The chassis of a 100 x 100 mm sumo robot carries every other piece and gives the tyres their grip by its weight, of which it may have up to 295 g; 300 are needed a year. With x from the middle, y from the blade's edge and z from the ring, a 0.5 mm blade runs 21.5 mm up a 22° slope from the origin, a front plate at 52° stands on y 22.6, z 7.4 on two 2 mm pins, and two motors (cans 15 mm high, 12 over the flats) lie along y 85.5, z 13.25 under a plate at z 20.75, with 26.5 mm wheels from x 26.5 outward. Five sensors, 17 x 12 mm, look ahead, 30° outward and sideways, a 58 x 13 x 17 mm pack comes in from below, head-on blows put 100 N on the blade, and each motor, stalled on the 7.4 V pack, reacts with 0.47 N m (0.38 at its rated 6 V). A 1 mm steel hatch closes the underside flush, held by three 6 x 3 mm magnets at x 0, y 27 and x ±41.5, y 63.3. Two line sensor boards, 8.6 x 22 mm, are screwed up against z 4.8 at x ±38, y 26.6 with an M2 screw each, and the controller stands on the sensors' deck on two M2.5 screws at x ±37, y 49.5. Four M3 screws from below, at x ±9.5 and ±20, y 74.2, hold the motors' plate, and a rubber pad, 16 x 7 x 2 mm, presses each can up against it.

Weight is wanted here, so the body is steel: about 285 g, where aluminium would give 98 g. One milled block also spares the joints that blows would work loose.

It is 98 mm wide, from 2 to 24.5 mm above the ring. The ramp ends in a 0.44 mm shoulder that takes the blade's thrust. The motor channel is 12.1 mm wide, so the cans' flats, 9 mm high, pass the stall torque to its walls as 470 / 9 = 52 N. The tail is 51 mm wide and clears each wheel by 1 mm.

The pack's well, 72.4 x 25.9 mm, goes right through. The sensors stand in seats or notches 17.2 mm wide, and two piers left in their deck hold the front plate's pins. Pockets underneath trim the mass. Most inside corners are R3.2 for a 6 mm cutter, the small ones R2.2 for a 4 mm one.

The part in build123d (millimetres):

```python
"""Body."""

from math import cos, radians, sin, tan
from build123d import *

SIDES = (1, -1)
WHEEL_D = 26.5
AXLE_Y, AXLE_Z = 85.5, WHEEL_D / 2
WHEEL_X = 26.5  # the hub's inner face
CUP_DEPTH = 14
CAN_D, CAN_FLATS, CAN_L = 15, 12, 25
GEARHEAD_L = 10.5
GEARHEAD_X = WHEEL_X + CUP_DEPTH - 0.5
CAN_FRONT_X = GEARHEAD_X - GEARHEAD_L
CAN_END_X = CAN_FRONT_X - CAN_L
END_PLAY = 0.2  # at each end of the can, to the body's rib and to the motor plate's hook
BLADE_L, BLADE_T, BLADE_ANGLE = 21.5, 0.5, 22
BLADE = Plane((0, 0, 0), (1, 0, 0), (0, -sin(radians(BLADE_ANGLE)), cos(radians(BLADE_ANGLE)))).offset(-BLADE_T)
PLATE_ANGLE = 52
PLATE_FOOT = (22.6, 7.4)
PIN_AT = (15.8, 18.7)
PIN_D = 2
PIN_DEPTH = 3.3
FRONT = Plane((0, *PLATE_FOOT), (1, 0, 0), (0, -sin(radians(PLATE_ANGLE)), cos(radians(PLATE_ANGLE))))
SENSOR_W = 17
SENSOR_DEPTH = 12
SEAT_PLAY, SEAT_Z, DECK_Z = 0.1, 11, 13.5
FRONT_SENSOR_Y, DIAGONAL_AT, DIAGONAL_ANGLE = 35, (30, 39.3), 30
SIDE_SENSOR_AT = (48.5, 60.3)
FRONT_SEATS = [Pos(0, FRONT_SENSOR_Y), *(Pos(s * DIAGONAL_AT[0], DIAGONAL_AT[1]) * Rot(0, 0, s * DIAGONAL_ANGLE) for s in SIDES)]
BODY_W, BODY_BOTTOM, BODY_TOP = 98, 2, 24.5
RAMP_W, NOSE_Y, RIDGE_Z = 89, 7, 8
CHEEK_Y, ARCH_Y, EAR_X, CHEEK_X = 21.5, 71, 44.5, 40.3
NOTCH_FRONT, NOTCH_REAR = (SIDE_SENSOR_AT[1] + s * (SENSOR_W / 2 + SEAT_PLAY) for s in (-1, 1))
TAIL_W, TAIL_Y, TAIL_TOP = 2 * (WHEEL_X - 1), 94, 18
CORNER_R, SMALL_R, OUTER_R = 3.2, 2.2, 1.5  # inside corners of the 6 and 4 mm cutters; outside corners
RUN_OUT = 7  # how far an open pocket reaches past the metal
CHEEK_TIP, CHEEK_KNEE_Y = (47, 28.5), 40  # the cheeks thin out along the diagonal beams
PIER_W, PIER_Y = 5, 39.5
WELL_Y, WELL_KNEE_X, WELL_X = 43, 19, 36.2  # the well for pack and wires goes right through
BAY_Z, BAY_X, BAY_FRONT, BAY_REAR = 10, 31.5, 26.5, 58  # the bay for the pack's plugs lies under the front sensors and opens into the well
BOSS_X, BOSS_Y, BOSS_R = 6, 33, 3  # left standing in it for the front magnet
BED_PLAY = 0.2  # under the cans, which their pads hold up
CHANNEL_W, CHANNEL_Z, HEEL_Z = CAN_FLATS + 0.1, AXLE_Z - CAN_D / 2 - BED_PLAY, AXLE_Z + CAN_D / 2
RIB_W, RIB_Z = 2 * (CAN_END_X - END_PLAY), CHANNEL_Z + 1.2
POCKET_WALL = 1.8
CHIN_Z, CHIN_FRONT = 5.2, 17.5
FLANK_Z, FLANK_X, FLANK_FRONT, FLANK_REAR = 11.5, 39.6, 40, 53
DRILL_POINT, LEAD_IN = 140, 0.35
BOARD_TAP, LINE_TAP = (2.5, 2.05, 7.2, 8.4), (2, 1.6, 3.7, 4.5)
HATCH_T = 1
HATCH_X = 46.5
HATCH_Y = 22
HATCH_TOP = BODY_BOTTOM + HATCH_T
MAGNET_D, MAGNET_H, MAGNET_PLAY = 6, 3, 0.1
MAGNETS = [(0, 27), *((s * 41.5, 63.3) for s in SIDES)]
CLAMP_SCREWS = [(s * x, 74.2) for x in (9.5, 20) for s in SIDES]
CLAMP_HOLE_D = 3.4
CLAMP_SEAT_Z = 16.2
MOTOR_PAD_L = 16
MOTOR_PAD_W = 7
MOTOR_PAD_T = 2
MOTOR_PAD_SQUEEZE = 0.25
MOTOR_PAD_PLAY = 0.5
MOTOR_PAD_X, MOTOR_PAD_Z = (CAN_END_X + TAIL_W / 2) / 2, AXLE_Z - CAN_D / 2 - MOTOR_PAD_T * (1 - MOTOR_PAD_SQUEEZE)
BOARD_Y = 61.5
BOARD_HOLE_X = 37
BOARD_HOLE_Y = 12
BOARD_HOLES = [(BOARD_HOLE_X, -BOARD_HOLE_Y), (-BOARD_HOLE_X, -BOARD_HOLE_Y), (BOARD_HOLE_X, BOARD_HOLE_Y)]
BOARD_SCREWS = [(x, BOARD_Y + y) for x, y in BOARD_HOLES[:2]]
LINE_W = 8.6
LINE_L = 22
LINE_AT, LINE_SEAT_Z, LINE_PLAY, LINE_SLOT_L = (38, 26.6), 4.8, 0.4, 8.4
LINE_PLACES = {s: Pos(s * LINE_AT[0], LINE_AT[1], LINE_SEAT_Z) * Rot(0, 180, 0) for s in SIDES}


def both_sides(corners):
    """A face from the corners (x, y, radius) of its +x half, front to rear."""
    corners = [*corners, *((-x, y, r) for x, y, r in reversed(corners))]
    face = Face(Wire.make_polygon([(x, y) for x, y, _ in corners]))
    for x, y, r in corners:
        if r:
            face = face.fillet_2d(r, [face.vertices().sort_by_distance((x, y, 0))[0]])
    return face


def blind_hole(d, depth, point=DRILL_POINT):
    """The section of a drilled hole that ends in the drill's point."""
    return [(d / 2, -depth), (0, -depth - d / 2 / tan(radians(point / 2)))]


def turned(profile):
    """A solid about z from a section (radius, z)."""
    return Solid.revolve(Face(Wire.make_polygon([(r, 0, z) for r, z in profile])), 360, Axis.Z)


def tapped_hole(thread, core, tapped, drilled):
    return turned([(0, 0), (thread / 2, 0), (thread / 2, -tapped), (core / 2, -tapped), *blind_hole(core, drilled)])


def on_slope(plane, z):
    """The y at which a sloping plane reaches a height."""
    return plane.origin.Y + (z - plane.origin.Z) * plane.y_dir.Y / plane.y_dir.Z


def body_outline():
    return both_sides([(RAMP_W / 2, NOSE_Y, OUTER_R), (RAMP_W / 2, CHEEK_Y, CORNER_R), (BODY_W / 2, CHEEK_Y, 0), (BODY_W / 2, ARCH_Y, OUTER_R),
                       (TAIL_W / 2, ARCH_Y, CORNER_R), (TAIL_W / 2, TAIL_Y, OUTER_R)])


def body_side():
    """The side view: the ramp with the blade's shoulder, a ridge, and the slope with the front plate's seat."""
    shoulder = BLADE.from_local_coords((0, BLADE_L))
    return [(TAIL_Y, BODY_BOTTOM), (TAIL_Y, BODY_TOP), (on_slope(FRONT, BODY_TOP), BODY_TOP), PLATE_FOOT,
            (PLATE_FOOT[0] - (RIDGE_Z - PLATE_FOOT[1]) * tan(radians(PLATE_ANGLE)), RIDGE_Z),
            (shoulder.Y - (RIDGE_Z - shoulder.Z) * tan(radians(BLADE_ANGLE)), RIDGE_Z), (shoulder.Y, shoulder.Z),
            (on_slope(BLADE, BODY_BOTTOM), BODY_BOTTOM)]


def deck_plan():
    """The sensors' floor: open to the front and through both notches, with two piers left for the front plate."""
    front, out = CHEEK_Y - RUN_OUT, BODY_W / 2 + RUN_OUT
    floor = both_sides([(CHEEK_TIP[0], front, 0), (*CHEEK_TIP, CORNER_R), (CHEEK_X, CHEEK_KNEE_Y, CORNER_R), (CHEEK_X, NOTCH_FRONT, OUTER_R),
                        (out, NOTCH_FRONT, 0), (out, NOTCH_REAR, 0)])
    with BuildSketch() as plan:
        add(floor)
        with Locations(*((s * PIN_AT[0], front) for s in SIDES)):
            SlotOverall(2 * (PIER_Y - front), PIER_W, rotation=90, mode=Mode.SUBTRACT)
    return plan.sketch


def seat_plan():
    """A front sensor's seat, open to the well, with its front corners relieved."""
    inset = (SMALL_R - 0.1) * cos(radians(45))
    with BuildSketch() as plan:
        with Locations((0, -SEAT_PLAY)):
            Rectangle(SENSOR_W + 2 * SEAT_PLAY, SENSOR_DEPTH + SMALL_R, align=(Align.CENTER, Align.MIN))
        with Locations(*((s * (SENSOR_W / 2 + SEAT_PLAY - inset), inset - SEAT_PLAY) for s in SIDES)):
            Circle(SMALL_R)
    return plan.sketch


def well_side(x):
    """The y of the well's slanted wall."""
    return WELL_Y + (x - WELL_KNEE_X) * tan(radians(DIAGONAL_ANGLE))


def well_plan():
    return both_sides([(WELL_KNEE_X, WELL_Y, CORNER_R), (WELL_X, well_side(WELL_X), CORNER_R), (WELL_X, NOTCH_REAR, CORNER_R)])


def bay_plan(front):
    return both_sides([(BOSS_X, BOSS_Y, BOSS_R), (BOSS_X, front, CORNER_R), (BAY_X, front, CORNER_R), (BAY_X, BAY_REAR, CORNER_R)])


def hatch_seat():
    return both_sides([(BAY_X, HATCH_Y, CORNER_R), (BAY_X, well_side(BAY_X), OUTER_R), (HATCH_X, well_side(HATCH_X), CORNER_R), (HATCH_X, NOTCH_REAR, CORNER_R)])


def pocket_pair(x0, x1, y0, y1):
    """A pocket with round corners, and its mirror image."""
    with BuildSketch() as plan:
        with Locations(*((s * (x0 + x1) / 2, (y0 + y1) / 2) for s in SIDES)):
            RectangleRounded(x1 - x0, y1 - y0, CORNER_R)
    return plan.sketch


def lower_pockets():
    """As (roof, plan): the chin under the ramp, the plugs' bay, under the cheeks, and for the heads of the clamp's screws."""
    return [(CHIN_Z, bay_plan(CHIN_FRONT)), (BAY_Z, bay_plan(BAY_FRONT)),
            (FLANK_Z, pocket_pair(FLANK_X, BODY_W / 2 - POCKET_WALL, FLANK_FRONT, FLANK_REAR)),
            (CLAMP_SEAT_Z, pocket_pair(RIB_W / 2 + POCKET_WALL, TAIL_W / 2 - POCKET_WALL, NOTCH_REAR + POCKET_WALL, AXLE_Y - CHANNEL_W / 2 - POCKET_WALL))]


def across(half_width, front, rear):
    return both_sides([(half_width, front, 0), (half_width, rear, 0)])


def rear_steps():
    """The steps behind the well, as (floor, plan): the motor plate's seat and the channel's rear wall."""
    half, rear = TAIL_W / 2 + RUN_OUT, TAIL_Y + RUN_OUT
    return [(HEEL_Z, across(EAR_X, NOTCH_REAR - RUN_OUT, rear)), (TAIL_TOP, across(half, AXLE_Y, rear))]


def channel_plan():
    """The motor channel down to its rib, and the slot by which the leads reach it."""
    half, front = TAIL_W / 2 + RUN_OUT, AXLE_Y - CHANNEL_W / 2
    return both_sides([(RIB_W / 2, NOTCH_REAR - RUN_OUT, 0), (RIB_W / 2, front, OUTER_R), (half, front, 0), (half, front + CHANNEL_W, 0)])


def motor_beds():
    return pocket_pair(RIB_W / 2, TAIL_W / 2 + RUN_OUT, AXLE_Y - CHANNEL_W / 2, AXLE_Y + CHANNEL_W / 2)


def motor_pad_pockets():
    half_l, half_w = MOTOR_PAD_L / 2 + MOTOR_PAD_PLAY, MOTOR_PAD_W / 2 + MOTOR_PAD_PLAY
    return pocket_pair(MOTOR_PAD_X - half_l, MOTOR_PAD_X + half_l, AXLE_Y - half_w, AXLE_Y + half_w)


def line_recesses():
    with BuildSketch() as plan:
        with Locations(*((s * LINE_AT[0], LINE_AT[1]) for s in SIDES)):
            RectangleRounded(LINE_W + 2 * LINE_PLAY, LINE_L + 2 * LINE_PLAY, SMALL_R)
    return plan.sketch


def line_wire_slots():
    with BuildSketch() as plan:
        with Locations(*((s * LINE_AT[0], LINE_AT[1] + LINE_L / 2 + LINE_PLAY - SMALL_R) for s in SIDES)):
            SlotOverall(LINE_SLOT_L, 2 * SMALL_R)
    return plan.sketch


def lead_ins():
    """The rims that guide a part in, as (height, plan): the front sensors' seats and both walls of the motor channel."""
    return [*((DECK_Z, seat * seat_plan()) for seat in FRONT_SEATS), (HEEL_Z, channel_plan()), (TAIL_TOP, channel_plan())]


def lies_on(edge, plan):
    box = edge.bounding_box()
    return box.size.Z < 1e-4 and abs(box.min.Z - plan.center().Z) < 1e-4 and all(plan.wire().distance_to(edge @ t) < 1e-4 for t in (0, 0.5, 1))


from_above = [(DECK_Z, deck_plan()), *((SEAT_Z, seat * seat_plan()) for seat in FRONT_SEATS), (BODY_BOTTOM, well_plan()),
              *rear_steps(), (RIB_Z, channel_plan()), (CHANNEL_Z, motor_beds()), (MOTOR_PAD_Z, motor_pad_pockets())]
from_below = [*lower_pockets(), (HATCH_TOP, hatch_seat()), (LINE_SEAT_Z, line_recesses()), (DECK_Z, line_wire_slots())]
outline = body_outline()
pin_hole = turned([(0, 0), (PIN_D / 2 + LEAD_IN, 0), (PIN_D / 2, -LEAD_IN), *blind_hole(PIN_D, PIN_DEPTH)])
seat_r, seat_z = (MAGNET_D + MAGNET_PLAY) / 2, -MAGNET_H - MAGNET_PLAY
magnet_seat = turned([(0, 0), (seat_r + LEAD_IN, 0), (seat_r, -LEAD_IN), (seat_r, seat_z), (0, seat_z)])
with BuildPart() as body:
    with BuildSketch(Plane.YZ):
        Polygon(*body_side(), align=None)
    extrude(amount=BODY_W / 2, both=True)
    extrude(outline, BODY_TOP, dir=(0, 0, 1), mode=Mode.INTERSECT)
    for floor, plan in from_above:
        extrude(Pos(0, 0, floor) * plan, BODY_TOP, dir=(0, 0, 1), mode=Mode.SUBTRACT)
    for roof, plan in from_below:
        extrude(plan, roof, dir=(0, 0, 1), mode=Mode.SUBTRACT)
    chamfer([edge for floor, plan in lead_ins() for edge in body.edges() if lies_on(edge, Pos(0, 0, floor) * plan)], LEAD_IN)
    with Locations(*((x, y, HEEL_Z) for x, y in CLAMP_SCREWS)):
        Hole(CLAMP_HOLE_D / 2)
    with Locations(*(Pos(x, y, HATCH_TOP) * Rot(0, 180, 0) for x, y in MAGNETS)):
        add(magnet_seat, mode=Mode.SUBTRACT)
    with Locations(*((x, y, DECK_Z) for x, y in BOARD_SCREWS)):
        add(tapped_hole(*BOARD_TAP), mode=Mode.SUBTRACT)
    with Locations(*LINE_PLACES.values()):
        add(tapped_hole(*LINE_TAP), mode=Mode.SUBTRACT)
    with Locations(*(FRONT.location * Pos(s * PIN_AT[0], PIN_AT[1]) for s in SIDES)):
        add(pin_hole, mode=Mode.SUBTRACT)

result = body.part
```
